- Keeps a gear at its height on a turning 2 mm steel axle, so that the gear passes over a neighbouring toothed rim.
- Heights in mm from the motor's axis: the housing boss below ends at −3.1, and the gear above starts at −1.3. Both need running clearance.
- The boss is 4.4 mm across at its top.
- The neighbouring rim comes within 3.35 mm of the axle's centre.
- The gear turns at about 910 rpm under light thrust, greased.
- 200,000 a year.

The gap is 1.8 mm high. With 0.1 mm left at each face, the spacer is 1.6 mm thick. An outside diameter of 5 mm is wider than the boss's top and stays 0.85 mm clear of the neighbouring rim.

Acetal slides well on steel and, with grease, against the gear, and moulding gives the thickness without a second operation. Both end faces run, so neither may carry a gate mark. I cut a flat 0.4 mm deep into the round rim and put the gate there. Its stub then stays inside the 5 mm circle.

The bore is 2.15 mm, free on the axle, with a 0.3 mm chamfer at its lower mouth.

CAD program (build123d, mm):

```python
"""Spacer."""

from build123d import *

ON = (Align.CENTER, Align.CENTER, Align.MIN)
REAR_BOSS_TOP = -3.1
GEAR_BORE = 2.15
LEAD_IN = 0.3
SPACER_D = 5
END_PLAY = 0.1
GATE_SINK = 0.4
SECOND_Z = (-1.3, 0.8, 5.1)  # wheel, pinion, end


def level(z):
    return Plane.XY.offset(z)


def lead_in(d):
    """The chamfer at the mouth of a bore that runs up from z = 0."""
    with BuildPart() as p:
        Cone(d / 2 + LEAD_IN, d / 2 - 0.2, LEAD_IN + 0.2, align=ON)
    return p.part


def running_bore(z0, z1):
    with BuildPart() as p:
        with Locations(level(z0)):
            Cylinder(GEAR_BORE / 2, z1 - z0, align=ON)
            add(lead_in(GEAR_BORE))
    return p.part


foot, top = REAR_BOSS_TOP + END_PLAY, SECOND_Z[0] - END_PLAY
with BuildPart() as p:
    with BuildSketch(level(foot)):
        Circle(SPACER_D / 2)
        with Locations((SPACER_D - GATE_SINK, 0)):
            Rectangle(SPACER_D, SPACER_D, mode=Mode.SUBTRACT)
    extrude(amount=top - foot)
    add(running_bore(foot, top), mode=Mode.SUBTRACT)

result = p.part
```
